The working tip of a table positioner locates, probes or drags sheet metal on a flat deck. It is wound up and down in a bush: above the deck, a smooth 8 H7 guide runs from 26.5 to 32.5 mm, ending in a conical seat, and an M10 x 1 thread from 35.5 to 46.5 mm. A lock nut above reaches to 55 mm. The tip must go from the deck to 10 mm above it, be set by a 5 mm hexagon key from the top, and come out upward for a change. If wound on past the deck, it should seat in the bush after half a millimetre. Loads are 10 N upward and 50 N sideways at the tip, in dry metal dust; five a year.

Dragging sheet wears a soft tip, so I turn the pin from 420 stainless, then harden it and grind the shank. At 7.97 mm the shank runs in its guide with 0.03 mm of play. Fifty newtons at the deck act 26.5 mm below the guide and bend it at 50 x 26.5 / 49.7 = 27 MPa, so 8 mm is ample.

The shank is 33 mm long. The seat is 32.5 mm above the deck, so the shoulder lands on it with the tip 0.5 mm too low. Everything below the thread is thinner than the thread, and the pin can be wound out upward.

The total length is 57 mm, which leaves the top 2 mm above the lock nut at the lowest setting, in reach of the key. The socket is 4 mm deep with chip room below for the broach. The tip's edge is broken by only 0.1 mm; a larger chamfer could climb over thin sheet.

The part in build123d (millimetres):

```python
"""Pin."""

from build123d import *

PIN_D, PIN_L = 8, 57
PIN_TIP_L, PIN_PLAY = 33, 0.03  # the ground shank runs in the bush's H7 guide
PIN_EDGE = 0.1  # the tip's edge is only broken, so that it doesn't climb thin sheet
PIN_THREAD = 10
PIN_KEY, PIN_SOCKET = 5, 4
THREAD_LEAD = 0.8
ON = (Align.CENTER, Align.CENTER, Align.MIN)

shank = (PIN_D - PIN_PLAY) / 2
with BuildPart() as pin:
    with Locations((0, 0, PIN_TIP_L)):
        Cylinder(PIN_THREAD / 2, PIN_L - PIN_TIP_L, align=ON)  # M10 x 1
    chamfer(pin.edges().sort_by(Axis.Z)[-1], THREAD_LEAD)
    chamfer(pin.edges().sort_by(Axis.Z)[0], PIN_THREAD / 2 - shank)  # shoulder
    Cylinder(shank, PIN_TIP_L, align=ON)
    chamfer(pin.edges().sort_by(Axis.Z)[0], PIN_EDGE)
    with BuildSketch(Plane.XY.offset(PIN_L)):
        RegularPolygon(PIN_KEY / 2, 6, major_radius=False)
    extrude(amount=-PIN_SOCKET, mode=Mode.SUBTRACT)
    with Locations((0, 0, PIN_L)):
        Hole(PIN_KEY / 2, PIN_SOCKET + 1)  # chip room under the socket

result = pin.part
```
